Upper hull of a pool robot, 40,000 a year. Millimetres: x across, y rearward, z up from the floor.

- Lower hull: they meet on a plane through z 211.5 at y 0, rising 9° rearward, 262 wide, from y −173 to 164. Screw seats, square to it: x ±40, 134 behind its origin and 4 above; x ±32, 140 ahead and 2 below. At the front corners it runs down to z 118, beside a hand opening.
- Lid: covers a basket 189 wide, 195.8 over the clips of its cover, which lifts out through this hull with the cover on. Keepers for the lid's handle hang below it at x ±94 to ±108, y −10 to 10, down to z 255. It swings on 3 mm pins at x ±88, y 110, z 266, and latches under an edge at y −104, underside z 213.85.
- Nozzle: sits at z 267.5, with screws at y 46.5 and 119, over a 48 mm outlet at y 82.
- Floats: hold down at z 238 (x ±109.5, y −41) and z 244 (x ±103, y 35).

Lifting pulls 81 N up on the latch edge and 35 N on each pin. Sun and chlorinated water.

Sun and pool water point to ASA, and the volume to injection moulding with 3 mm walls.

The two front legs decide the draw. Pulled straight up, the sloping seam and its lip would sit askew in the tool; drawn square to the seam, the legs, lip and screw bosses all come free in one direction.

Along each flank a stepped lip laps the lower hull, because the pump draws through this body and an open joint would bypass the filter. The basket's well is cut 197.2 mm wide: 4 mm clear of the basket's rim on each side, but only 0.7 mm clear of its cover's clips, so it can't be made narrower.

Slots 5.6 mm wide let the lid's arms dip under the rear shoulder. Beside each, two pads bear on the hinge pin from above, and a boss takes the screw of the keeper that shuts it in. The latch's edge is chamfered on top as a lead-in.

A flat sunk into the top seats the nozzle, with a cup for each of its screw bosses. Four ribs end on the floats.

The part in FreeCAD (millimetres):

```python
"""Top shell. The body above the seam: front legs, scoop, the lid's bed and the nozzle's plinth."""

import math
import FreeCAD as App
import Part
from FreeCAD import Vector

WALL = 3
DRAFT = 1.0
RIB_DRAFT = 0.6
CORE_DRAFT = 0.55  # where a fit allows no more
SHUT = 0.1  # where the body's walls meet, so that the pump draws through the basket
SIDES = (-1, 1)
BOW = None  # a corner whose blend takes the whole of both sides
SLOPE, SEAM_Z, SEAM_GAP = 9, 211.5, SHUT
SEAM = App.Placement(Vector(0, 0, SEAM_Z), App.Rotation(Vector(1, 0, 0), SLOPE))
SEAM_UP = SEAM.Rotation.multVec(Vector(0, 0, 1))
UPPER_ROWS = [(-95, -165, (73, -161), (97, -152), 124, (98, 160), 194),
              (-45, -170.5, (73, -165.5), (106, -147), 131, (100, 153), 180),
              (0, -171.5, (72, -166), (111.5, -140.5), 129.5, (99.5, 144.5), 168),
              (35, -164, (72, -158.5), (111, -132), 124.5, (96.5, 136.5), 156),
              (72, -146, (72, -141), (105, -121), 113, (87, 126), 141)]
DECK_ROWS = [(185, 266, 63), (135, 275, 67), (70, 279.5, 75), (0, 276.5, 78), (-70, 266.5, 79), (-125, 253, 77), (-180, 231, 74)]  # y, height and x of the ridges
CROWN_DROP, VALLEY_DEPTH, SHOULDER_R = 21, 10, 4
SCOOP_ROWS = [(197, -124, 47, 61), (228, -123, 56, 82), (241, -109, 60, 89), (280, -108, 78, 106)]  # z, y of its back, half widths there and at the front
GRIP_HALF = (52, 72)
MASK_Z, MASK_EDGE = 179, [(99.5, -151, 118), (113, -137, 208)]
TOWER, GRIP_SCREW = (40, 133.9, 4), (32, -140.4, -2.1)  # the top shell's screws, on and over the seam's plane
FLOAT, FLOATS = (19, 72, 80), [(109.5, -20, 158), (103, 56, 164)]  # size; the middle of each one's foot
LID_SEAM = [(94.5, 293), (85, 265.7, 3), (-18, 270, BOW), (-130, 234.5, 3), (-180, 233.5)]
LEDGE_Z, LEDGE_Y, LID_GAP, LID_BED = 217, -104, 0.7, 0.15  # the lid's gap at its rear, and over its bed
HINGE = (110, 266)
HINGE_X = 88
PIVOT_X = 101
PIN_D = 3
KEEPER_SCREW, KEEPER_SEAT = 11, -5
HOOK_HALF = 15
PUMP_Y = 82
PLINTH_Z = 267.5
OUTLET_D = 48
PLINTH = [(30, 40, 11), (37, 126, 7), (-37, 126, 7), (-30, 40, 11)]
NOZZLE_SCREWS, NOZZLE_SEAT_Z = (46.5, 119), 260.5
SMALL = (2.3, 6.5, 3.3)
MEDIUM = (2.8, 8, 4)


def tan(angle):
    return math.tan(math.radians(angle))


def rounding(before, corner, after):
    """The arc that leaves before towards the corner and ends at after."""
    middle = (before + after) * 0.5
    half_chord, side = (after - before).Length / 2, (corner - before).Length
    return Part.Arc(before, middle + (corner - middle) * (half_chord / (half_chord + side)), after).toShape()


def blend(before, corner, after):
    """The parabola between two sides."""
    curve = Part.BezierCurve()
    curve.setPoles([before, corner, after])
    return curve.toShape()


def contour(corners, at, grow=0.0, soft=False):
    """A closed outline through corners (u, v, how far its rounding reaches along each side), each side moved out by grow.
    at(u, v) puts it in space. Roundings are arcs; soft ones, for the sculpted forms, are parabolas."""
    points, reach = [Vector(*c[:2]) for c in corners], [c[2] if len(c) > 2 else 0 for c in corners]
    count = len(points)
    way = math.copysign(1, sum(points[i - 1].cross(points[i]).z for i in range(count)))
    normals = [(points[i] - points[i - 1]).normalize().cross(Vector(0, 0, way)) for i in range(count)]
    turns = list(zip(normals, normals[1:] + normals[:1]))
    points = [p + (a + b) * (grow / (1 + a.dot(b))) for p, (a, b) in zip(points, turns)]
    if not soft:
        reach = [r and max(r + grow * way * a.cross(b).z / (1 + a.dot(b)), r / 5) for r, (a, b) in zip(reach, turns)]

    def leave(i, j):
        side = points[j % count] - points[i]
        length = side.Length
        distance = length - reach[j % count] if reach[i] is BOW else reach[i]
        return points[i] + side * (distance / length)

    edges = []
    for i in range(count):
        before, corner, after, following = [at(p.x, p.y) for p in (leave(i, i - 1), points[i], leave(i, i + 1), leave((i + 1) % count, i))]
        if reach[i] != 0:
            edges.append(blend(before, corner, after) if soft or reach[i] is BOW else rounding(before, corner, after))
        if (following - after).Length > 1e-6:
            edges.append(Part.LineSegment(after, following).toShape())
    return Part.Wire(edges)


def ends(edge):
    return edge.valueAt(edge.FirstParameter), edge.valueAt(edge.LastParameter)


def concentric(a, b):
    """Whether two arcs lie on one cone or cylinder, side by side."""
    offset = (b.Curve.Center - a.Curve.Center).cross(a.Curve.Axis).Length
    first = (a.tangentAt(a.FirstParameter) - b.tangentAt(b.FirstParameter)).Length
    last = (a.tangentAt(a.LastParameter) - b.tangentAt(b.LastParameter)).Length
    return offset + first + last < 1e-6


def ruled(*wires):
    """A solid with straight sides from each outline to the next: planes and cones wherever the edges allow."""
    faces = [Part.Face(wires[0]), Part.Face(wires[-1])]
    for lower, upper in zip(wires, wires[1:]):
        for a, b in zip(lower.Edges, upper.Edges):
            (p, q), (s, r) = ends(a), ends(b)
            lines = isinstance(a.Curve, Part.Line) and isinstance(b.Curve, Part.Line)
            arcs = isinstance(a.Curve, Part.Circle) and isinstance(b.Curve, Part.Circle)
            if lines and abs((q - p).cross(s - p).normalize().dot(r - p)) < 1e-7:
                faces.append(Part.Face(Part.makePolygon([p, q, r, s, p])))
            elif arcs and concentric(a, b):
                center = a.Curve.Center
                axis = (p - center).cross(a.tangentAt(a.FirstParameter))
                angle = math.degrees(a.LastParameter - a.FirstParameter)
                faces.extend(Part.LineSegment(p, s).toShape().revolve(center, axis, angle).Faces)
            else:
                faces.extend(Part.makeRuledSurface(a, b).Faces)
    return Part.Solid(Part.Shell(faces))


def both_sides(half):
    """A half outline with its mirror image."""
    return [*half, *[(-c[0], *c[1:]) for c in reversed(half) if c[0]]]


def across(corners, x0, x1, grow=0.0):
    """A side outline (y, z) drawn from x0 to x1."""
    return Part.Face(contour(corners, lambda y, z: Vector(x0, y, z), grow)).extrude(Vector(x1 - x0, 0, 0))


def along(corners, y0, y1, grow=0.0):
    """A front outline (x, z) drawn from y0 to y1."""
    return Part.Face(contour(corners, lambda x, z: Vector(x, y0, z), grow)).extrude(Vector(0, y1 - y0, 0))


def stacked(rows):
    """A solid through plan outlines: rows of (z, corners, grow)."""
    return ruled(*[contour(corners, lambda x, y: Vector(x, y, z), grow) for z, corners, grow in rows])


def upright(corners, z0, z1, grow=0.0, draft=0.0):
    """A plan outline (x, y) drawn from z0 to z1, narrowing by its draft."""
    if not draft:
        return Part.Face(contour(corners, lambda x, y: Vector(x, y, z0), grow)).extrude(Vector(0, 0, z1 - z0))
    return stacked([(z0, corners, grow), (z1, corners, grow - abs(z1 - z0) * tan(draft))])


def oblong(u0, u1, v0, v1, reach=0):
    return [(u0, v0, reach), (u1, v0, reach), (u1, v1, reach), (u0, v1, reach)]


def peg(start, way, length, d, draft=0.0):
    """A round boss or hole from start, d across there and narrowing by its draft."""
    if draft:
        return Part.makeCone(d / 2, d / 2 - length * tan(draft), length, Vector(start), way)
    return Part.makeCylinder(d / 2, length, Vector(start), way)


def pilot(start, depth, size):
    """The hole for a thread-forming screw, with its lead-in."""
    start, r = Vector(*start), (size[0] + 0.1) / 2
    lead = 0.5 / (1 - tan(CORE_DRAFT))
    half = [(0, 0), (0, depth), (r - depth * tan(CORE_DRAFT), depth), (r + 0.5 - lead, lead), (r + 0.5, 0), (0, 0)]
    profile = Part.makePolygon([start + Vector(x, 0, z) for x, z in half])
    return Part.Face(profile).revolve(start, UP, 360)


def pair(*shapes):
    """Features of the left side, with those of the right."""
    return [*shapes, *[s.mirror(Vector(0, 0, 0), Vector(1, 0, 0)) for s in shapes]]


def seated(shape, seat=SEAM):
    """A shape drawn at the origin, put on its seat."""
    return shape.transformed(seat.toMatrix())


def below(shape, point, normal):
    """What lies behind the plane through point."""
    beyond = Part.makeBox(400, 400, 400, Vector(-200, -200, 0))
    return shape.cut(seated(beyond, App.Placement(point, App.Rotation(Vector(0, 0, 1), normal)))).Solids[0]


UP = Vector(0, 0, 1)
DOWN = Vector(0, 0, -1)


def bow(a, middle, b):
    """The corner whose blend runs from a through middle to b."""
    return 2 * middle[0] - (a[0] + b[0]) / 2, 2 * middle[1] - (a[1] + b[1]) / 2, BOW


def girth(row, inset, lift=0.0):
    """The body's outline at one row."""
    height, nose, cheek, front, half, rear, tail = row
    plan = [(0, 2 * nose - cheek[1], BOW), (*cheek, 16), (*front, 7), bow(front, (half, 20), rear), (*rear, 5), (66, tail - 4, 12), (0, tail + 2, BOW)]
    return contour(both_sides(plan), lambda x, y: Vector(x, y, SEAM_Z + height + lift + y * tan(SLOPE)), -inset, soft=True)


def loft(wires):
    """A smooth solid through outlines."""
    return Part.makeLoft(wires, True, False, False, 8)


def flanks(inset):
    """Nose, sides and tail, above the seam."""
    return loft([girth(row, inset) for row in UPPER_ROWS])


def lip_room(inset, half_length):
    """What lies inside the stepped lip along each side of the seam."""
    inside = Part.Face(girth(UPPER_ROWS[2], inset, -4)).extrude(Vector(0, 0, 7))
    return inside.common(upright(oblong(-150, 150, -half_length, half_length), 150, 300))


def crown(inset):
    """All that lies under the arched top."""
    wires = []
    for y, z, _ in DECK_ROWS:
        edge = z + 6.3 - CROWN_DROP - inset
        wires.append(contour([(140, 60), (140, edge), (0, edge + 2 * CROWN_DROP, BOW), (-140, edge), (-140, 60)], lambda x, z: Vector(x, y, z)))
    return loft(wires)


def valley(inset):
    """The channel between the two ridges."""
    wires = []
    for y, z, x in DECK_ROWS:
        x, z = x + 0.35 * inset, z - inset
        half = [(0, z - VALLEY_DEPTH + 6, BOW), (x - 13, z - VALLEY_DEPTH, 3), (x - 1, z + 0.4, 4), (x + 14, z + 2), (x + 14, z + 30)]
        wires.append(contour(both_sides(half), lambda x, z: Vector(x, y * 1.01, z), soft=True))
    return loft(wires)


def tail_recess(rows, inset):
    """The recess between the rear pillars: rows of (z, y of its back, half width)."""
    return stacked([(z, both_sides([(0, y + 3, BOW), (half, y, 2), (half + (200 - y) * 0.14, 200)]), inset) for z, y, half in rows])


def scoop(inset):
    """The hollow in front of the latch."""
    return stacked([(z - inset * (0.45 if k else 1), both_sides([(back, y, 2), (front, -180)]), inset) for k, (z, y, back, front) in enumerate(SCOOP_ROWS)])


def upper_body(inset):
    body = flanks(inset).common(crown(inset))
    if not inset:
        top = max([f for f in body.Faces if f.CenterOfMass.z > 250], key=lambda f: f.Area)
        body = body.makeFillet(SHOULDER_R, top.OuterWire.Edges)
    body = body.cut(valley(inset))
    body = body.cut(tail_recess([(215, 159, 57), (295, 134, 61)], inset))
    return body.cut(scoop(inset))


def over_seam(height):
    return seated(upright(oblong(-300, 300, -320, 320), height, 250))


def mask():
    """Where the top shell comes down over the front legs; at each corner the seam runs square through the wall."""
    top, foot = GRIP_HALF
    plan = lambda x, y: both_sides([(56, -158), (56, y + 7), (x - 5.25, y + 7), (x + 90, y - 120)])
    legs = stacked([(z, plan(x, y), 0) for x, y, z in MASK_EDGE])
    return legs.cut(along(both_sides([(foot + 10.5, 88), (top + 2, MASK_Z, 6)]), -330, -100))


def lid_room(grow):
    """The lid's share of the body."""
    room = across([*LID_SEAM, (-180, 293)], -150, 150, grow)
    room = room.fuse(along(both_sides([(55, LEDGE_Z, 2), (95, LEDGE_Z + 40)]), -175, -85, grow))
    return room.cut(upright(PLINTH, 245, 310, 7 - grow, 3))


def rooted(feature, room, way):
    """A boss or rib, ended in the middle of the wall that it meets on its way out of the room."""
    center = feature.CenterOfMass
    inside = Part.LineSegment(center - way * 300, center + way * 300).toShape().common(room)
    point = max([v.Point for v in inside.Vertexes], key=lambda p: p.dot(way))
    face = min(room.Faces, key=lambda f: f.distToShape(Part.Vertex(point))[0])
    normal = face.normalAt(*face.Surface.parameter(point))
    if normal.dot(way) < 0:
        normal = normal * -1
    return below(feature, point + normal * (WALL / 2), normal)


HINGE_SEAT = App.Placement(Vector(HINGE_X, *HINGE), App.Rotation(Vector(1, 0, 0), SLOPE))


def keeper_mount(seat, height):
    """Two pads over a pin, and the boss that takes its keeper."""
    pads = [upright(oblong(s * 3.9 - 1.4, s * 3.9 + 1.4, -3, 5), PIN_D / 2 + 0.15, height, 0, -DRAFT) for s in SIDES]
    boss = peg((0, KEEPER_SCREW, KEEPER_SEAT), UP, height - KEEPER_SEAT, SMALL[1], -DRAFT)
    return [seated(s, seat) for s in (*pads, boss)]


def keeper_hole(seat):
    return seated(pilot((0, KEEPER_SCREW, KEEPER_SEAT), 8.5, SMALL), seat)


def cup(y, grow):
    """A pocket in the plinth for one of the nozzle's bosses."""
    return peg((0, y, NOZZLE_SEAT_Z - grow), UP, PLINTH_Z - NOZZLE_SEAT_Z + (grow - 1 if grow else 1), SMALL[1] + 0.5 + 1.6 * grow, -SLOPE - 1.5)


def hinge_slot():
    return across([(20, 255), (96, 255), (96, 273.2), (20, 273.2)], HINGE_X - 2.8, HINGE_X + 2.8)


def top_room(inset):
    """The room under the top shell."""
    room = upper_body(inset)
    room = room.cut(lid_room(LID_GAP + inset).translated(Vector(0, 0, LID_GAP - LID_BED)))
    return room.cut(upright(PLINTH, PLINTH_Z - inset, 290, 0.4 + inset, -SLOPE - 2))


share = over_seam(SEAM_GAP / 2).fuse(mask())
share = share.cut(lip_room(1.35, 126).translated(Vector(0, 0, 0.3)))
# Screw bosses, and a rib that keeps each float down
bosses = [seated(peg(TOWER, UP, 40, MEDIUM[1], -RIB_DRAFT)), seated(peg(GRIP_SCREW, UP, 12, SMALL[1], -DRAFT))]
for x, y, z in FLOATS:
    rib = seated(upright(oblong(x - 4, x + 4, y - 16.7, y - 15.3), 15, 70, 0, -RIB_DRAFT))
    bosses.append(below(rib, Vector(x, y, z + FLOAT[2]), DOWN))

room = top_room(WALL)
shell = top_room(0).common(share).cut(room)
shell = shell.multiFuse(pair(*[rooted(b, room, SEAM_UP) for b in bosses + keeper_mount(HINGE_SEAT, 14)]))
shell = shell.multiFuse([cup(y, 2) for y in NOZZLE_SCREWS])
shell = shell.cut([cup(y, 0) for y in NOZZLE_SCREWS])
shell = shell.cut([peg((0, y, NOZZLE_SEAT_Z + 1), DOWN, 5, SMALL[2]) for y in NOZZLE_SCREWS])
shell = shell.cut(peg(Vector(0, PUMP_Y, PLINTH_Z - WALL / 2) - SEAM_UP * 8, SEAM_UP, 16, OUTLET_D))
# The basket's well, widened at each side for the keepers of the lid's handle
ledge = SEAM.inverse().multVec(Vector(0, LEDGE_Y, LEDGE_Z - LID_BED - WALL)).y
shell = shell.cut(seated(upright(both_sides([(98.6, ledge, 6), (98.6, -32, 2), (PIVOT_X + 8, -32, 2), (PIVOT_X + 8, 22, 2), (98.6, 22, 2), (98.6, 34, 6)]), 5, 80)))
shell = shell.cut(across([(LEDGE_Y + 1, LEDGE_Z - 3.1), (LEDGE_Y - 3.1, LEDGE_Z + 1), (LEDGE_Y + 1, LEDGE_Z + 1)], -HOOK_HALF - 4, HOOK_HALF + 4))  # the latch's lead-in
shell = shell.cut(across([(88.2, 274.5), (93, 283), (88.2, 283)], -110, 110))  # room for the lid's rear edge to swing
shell = shell.cut(pair(hinge_slot()))
for side in SIDES:
    shell = shell.cut(keeper_hole(App.Placement(Vector(side * HINGE_X, *HINGE), HINGE_SEAT.Rotation)))
    for (x, y, z), depth, size in ((TOWER, 28.5, MEDIUM), (GRIP_SCREW, 8.2, SMALL)):
        shell = shell.cut(seated(pilot((side * x, y, z), depth, size)))

result = shell.removeSplitter()
Part.show(result)
```
